One upright plate inside a circuit breaker's welded steel box carries one end of the tripping gear. Places are (forward, up) in mm from the pole axis and the mounting face.

- Box inside: floor at 9, top at 441, floor's front lip at 304. The back wall is at 152 down to height 225, then slopes to (99, 66). Corner radii are 4, and 8 at the knee.
- Main bearing boss, 52 across, welded in: (172, 127)
- Bushes 18 across: (255, 207) and (214, 187). The second carries about 1,400 N, and about 3,100 N for a moment as the breaker closes.
- Bush 12 across: (270, 364)
- 6 mm posts: (247.6, 233) and (206.6, 213)
- M6 buffer screw: (239.7, 216.5)
- Cable bush for a 25 mm hole: (186, 418)
- M5 screws passing through: (254, 128), (254, 148)
- M4 screws passing through: (281, 220), (281, 232)
- M4 screws held by the plate: (219, 290), (231, 290), (272, 296), (272, 310)
- The shafts must line up with the next plate after welding.
- 1,000 a year

The plate is a flat web with many accurately placed holes, so I laser-cut it from 4 mm S235, which welds to the box without trouble. The outline follows the box's inside, with radii of 4 and 8 mm at the bends. Below the slope its back edge drops straight to the floor.

The loaded bush presses on 18 × 4 mm, so even 3,100 N gives only about 43 MPa. Thickness is therefore no strength problem.

Welding pulls the plate, and the shafts have to line up afterwards. The bush and post seats are therefore reamed after welding, and the four M4 threads are cut then too. Cut at full size, all these holes would leave nothing to ream or tap. The laser therefore cuts the bush and post holes at 17, 11 and 5 mm, for a drill and reamer guided by a jig, and the M4 holes at 3.3 mm. That 1 mm lets a seat clean up fully where welding has moved it by up to 0.5 mm. The main boss gets a 52.2 mm hole, 0.2 mm loose, because its own bearing seat is bored later. Screws that only pass through have clearance holes of 4.5, 5.5 and 6.1 mm.

The model, in FreeCAD:

```python
"""Trip plate, as the laser cuts it before welding."""

import math

import FreeCAD as App
import Part
from FreeCAD import Vector


def swung(p, angle):
    return App.Rotation(Vector(0, 0, 1), angle).multVec(Vector(*p))


SHEET = 4
FLOOR = 5
DECK = 70
KNEE = 226
TOP = 445
NOSE, SLOPE_FOOT, WALL, FRONT = -80, 96, 148, 308  # the box's outer faces, forward from the pole axis
SEAM = -36  # butt weld between frame back and floor
MAIN_BOSS_D = 52
WELD_PLAY = 0.2
LOOM_HOLE = (186, 418)
LOOM_D = 25
COVER_T = 1.5
MAIN = Vector(172, 127)
TRIP = Vector(255, 207)
LATCH = Vector(214, 187)
SMALL_D = 12
THROW = 18  # degrees that the trip shaft turns
LATCH_FALL = 14.5
EAR = (10.5, 40)
SHAFT_FLAT = 4
STOP_BRACKET_SCREWS = [(281, 220), (281, 232)]
POST_D = 6
REAR_POST = swung((SHAFT_FLAT - POST_D / 2, 27), THROW)
BUFFER_D = 14
BUFFER_RISE = 35
LATCH_STOP = LATCH + swung((EAR[0] + BUFFER_D / 2, BUFFER_RISE), -LATCH_FALL)
COIL_SHELF_SCREWS = [(254, 128), (254, 148)]
FLAGS = Vector(270, 364)
FLAG_SHAFT_D = 8
COUNTER_FIXING = [(272, 296), (272, 310)]
PUSH_GUIDE_SCREWS = [(219, 290), (231, 290)]
REAMING = 1  # left in the bush and post holes, which are drilled and reamed in a jig after welding
M4_CORE = 3.3  # tapped after welding


def shape(*corners):
    """A closed outline through corners (x, y) or (x, y, radius)."""
    points = [Vector(c[0], c[1]) for c in corners]
    starts, ends, arcs = [], [], []
    for i, p in enumerate(points):
        radius = corners[i][2] if len(corners[i]) == 3 else 0
        if not radius:
            starts.append(p)
            ends.append(p)
            arcs.append(None)
            continue
        back = (points[i - 1] - p).normalize()
        ahead = (points(i + 1) if callable(points) else points[(i + 1) % len(points)]) - p
        ahead.normalize()
        half = back.getAngle(ahead) / 2
        reach = radius / math.tan(half)
        start, end = p + back * reach, p + ahead * reach
        middle = p + (back + ahead).normalize() * (radius / math.sin(half) - radius)
        starts.append(start)
        ends.append(end)
        arcs.append(Part.Arc(start, middle, end).toShape())
    edges = []
    for i, arc in enumerate(arcs):
        edges.append(Part.LineSegment(ends[i - 1], starts[i]).toShape())
        if arc:
            edges.append(arc)
    return Part.Face(Part.Wire(edges))


def beside(path, t):
    """The path moved t to its left."""
    path = [Vector(*p) for p in path]
    ways = [(q - p).normalize() for p, q in zip(path, path[1:])]
    pairs = zip(ways[:1] + ways, ways + ways[-1:])
    return [p + swung(a + b, 90) * (t / (1 + a.dot(b))) for p, (a, b) in zip(path, pairs)]


def holes(d, *places):
    """Cutters for round holes through the sheet."""
    return [Part.makeCylinder(d / 2, SHEET + 2, Vector(p[0], p[1], -1)) for p in places]


FRAME_PATH = [(FRONT - COVER_T, TOP), (WALL, TOP), (WALL, KNEE), (SLOPE_FOOT, DECK), (NOSE, DECK), (NOSE, FLOOR), (SEAM, FLOOR)]


def plate_outline():
    """The box's inside, seen from the side: x is forward, y is up."""
    _, top, knee, heel, _, sole, _ = [(p.x, p.y) for p in beside(FRAME_PATH, SHEET)]
    return shape((FRONT - SHEET, top[1]), (*top, SHEET), (*knee, 2 * SHEET), heel, (heel[0], sole[1]), (FRONT - SHEET, sole[1], SHEET))


def inner_plate(*own_holes):
    plate = plate_outline().extrude(Vector(0, 0, SHEET))
    cutters = holes(MAIN_BOSS_D + WELD_PLAY, MAIN) + holes(LOOM_D, LOOM_HOLE)
    for d, *places in own_holes:
        cutters += holes(d, *places)
    return plate.cut(cutters)


result = inner_plate((SMALL_D + 6 - REAMING, TRIP, LATCH), (POST_D - REAMING, TRIP + REAR_POST, LATCH + REAR_POST), (6.1, LATCH_STOP), (FLAG_SHAFT_D + 4 - REAMING, FLAGS), (5.5, *COIL_SHELF_SCREWS), (4.5, *STOP_BRACKET_SCREWS), (M4_CORE, *PUSH_GUIDE_SCREWS, *COUNTER_FIXING))
Part.show(result)
```
